- Keeps a robot's control board dry under 15 m of water.
- Datum: the middle of its underside, which stands on a steel deck. Four M6 screws come up through the deck, 63 ahead and aft, 30 left and right.
- Board: 104 × 124, on 8 mm standoffs with M3 studs at 92 × 112.
- Three plug sockets look left, 44 apart, and one looks aft, 26 left of the middle. All are M16 × 1.5 with 14 mm of thread, 48 above the deck. Their leads need room to bend down to the board.
- A flat lid, 8 thick, closes the top and comes off for service.
- The board's heat must get out.
- 40 a year.

Welded sheet would be cheaper in metal, but the sockets want 14 mm of thread and the lid a flat face. I mill the pod from a block of 6061-T6, which also carries the heat to the water.

It is 140 × 190 × 64 outside. Walls are 14, the length of the socket threads, and the floor is 10. The room is 112 × 162, so the board has 4 ahead and aft. I set the board 14 to the right, which puts its plugs 55 mm inside the left wall, so the leads have room to turn down.

The wall's top carries a groove for a 2 mm cord, 1.55 deep, and ten M4 threads outside it, so no screw hole leads into the dry room. Water pressure then helps to press the lid down. The M6 threads for the deck are 14 deep and lie under the end walls, as they would come through the floor.

CAD program (build123d, mm):

```python
"""Pod."""

from math import radians, sin, tan
from build123d import *

SIDES = (-1, 1)
PITCH = {3: 0.5, 4: 0.7, 5: 0.8, 6: 1, 8: 1.25, 10: 1.5, 12: 1.75, 16: 2}
POD = (140, 190, 64)
POD_WALL = 14
POD_FLOOR = 10
POD_SOCKETS = (-44, 0, 44)
SOCKET_Z = 48
POD_FEET = [(sx * 63, sy * 30) for sx in SIDES for sy in SIDES]
POD_SCREWS = [(sx * 65.5, y) for sx in SIDES for y in (-80, 0, 80)] + [(sx * 22, sy * 90.5) for sx in SIDES for sy in SIDES]
PLUG_Y = -40
BOARD_Y = 14
BOARD_HOLES = (92, 112)


def outline(*corners):
    """A face through corners (x, y); a third number rounds that corner."""
    points, ends, edges = [Vector(*c[:2]) for c in corners], [], []
    for k, (corner, p) in enumerate(zip(corners, points)):
        a, b = (points[k - 1] - p).normalized(), (points[(k + 1) % len(points)] - p).normalized()
        r, half = abs(corner[2]) if len(corner) > 2 else 0, radians(a.get_angle(b)) / 2
        ends.append((p + a * (r / tan(half)), p + (a + b).normalized() * (r / sin(half) - r), p + b * (r / tan(half))) if r else (p, None, p))
    for before, (start, middle, end) in zip(ends[-1:] + ends, ends):
        if (start - before[2]).length > 1e-6:
            edges.append(Edge.make_line(before[2], start))
        if middle is not None:
            edges.append(Edge.make_three_point_arc(start, middle, end))
    face = Face(Wire(edges))
    return face if face.normal_at().Z > 0 else -face


def rounded(w, h, r):
    return outline(*((sx * w / 2, sy * h / 2, r) for sx, sy in ((1, 1), (-1, 1), (-1, -1), (1, -1))))


def turned(*corners):
    """The half section of a turned piece through corners (radius, z); a third number chamfers that corner."""
    points = []
    for k, c in enumerate(corners):
        p = Vector(*c[:2])
        points += [p + (Vector(*corners[j % len(corners)][:2]) - p).normalized() * c[2] for j in (k - 1, k + 1)] if len(c) > 2 else [p]
    return Plane.XZ * outline(*(tuple(p)[:2] for p in points))


def drilled(d, depth):
    """A hole down from each current location."""
    add(Solid.make_cylinder(d / 2, depth, Plane((0, 0, -depth))), mode=Mode.SUBTRACT)


def tap_hole(d, depth, top=0):
    """Corners of a blind thread's half section: the tap drill goes three pitches deeper."""
    r, end = (d - PITCH[d]) / 2, top - depth - 3 * PITCH[d]
    return [(d / 2, top), (d / 2, top - depth), (r, top - depth), (r, end), (0, end - r / tan(radians(59)))]


def tapped(d, depth):
    add(Solid.revolve(turned((0, 0), *tap_hole(d, depth)), 360, Axis.Z), mode=Mode.SUBTRACT)


def outward(s, x, y, z):
    """On side s, with its z pointing away from the middle and its y up."""
    return Pos(x, s * y, z) * Rot(0, 0, 90 + 90 * s) * Rot(90, 0, 0)


def across(x, y=0, z=0):
    """Drawn in end view, with its z pointing aft."""
    return Pos(x, y, z) * Plane.YZ.location


FLIP = Rot(180, 0, 0)


def cord_groove(room, off, width):
    """A groove's face round a room (w, h, r)."""
    outer, inner = (rounded(room[0] + 2 * q, room[1] + 2 * q, room[2] + q) for q in (off + width / 2, off - width / 2))
    return Face(outer.outer_wire(), [inner.outer_wire()])


POD_ROOM, POD_GROOVE = (POD[0] - 2 * POD_WALL, POD[1] - 2 * POD_WALL, 10), (3.2, 2.7, 1.55)
BOARD_POSTS = [(sx * BOARD_HOLES[0] / 2, BOARD_Y + sy * BOARD_HOLES[1] / 2) for sx in SIDES for sy in SIDES]
POD_ENTRIES = [outward(-1, x, POD[1] / 2, SOCKET_Z) for x in POD_SOCKETS] + [across(POD[0] / 2, BOARD_Y + PLUG_Y, SOCKET_Z)]

with BuildPart() as pod:
    extrude(rounded(*POD[:2], POD_ROOM[2]), POD[2])
    extrude(Pos(0, 0, POD[2]) * rounded(*POD_ROOM), POD_FLOOR - POD[2], mode=Mode.SUBTRACT)
    extrude(Pos(0, 0, POD[2]) * cord_groove(POD_ROOM, *POD_GROOVE[:2]), -POD_GROOVE[2], mode=Mode.SUBTRACT)
    with Locations(*((x, y, POD[2]) for x, y in POD_SCREWS)):
        tapped(4, 10)
    with Locations(*((x, y, POD_FLOOR) for x, y in BOARD_POSTS)):
        tapped(3, 6)
    with Locations(*POD_ENTRIES):
        drilled(16, POD_WALL + 4)
    with Locations(*(Pos(x, y) * FLIP for x, y in POD_FEET)):
        tapped(6, 14)

result = pod.part
```
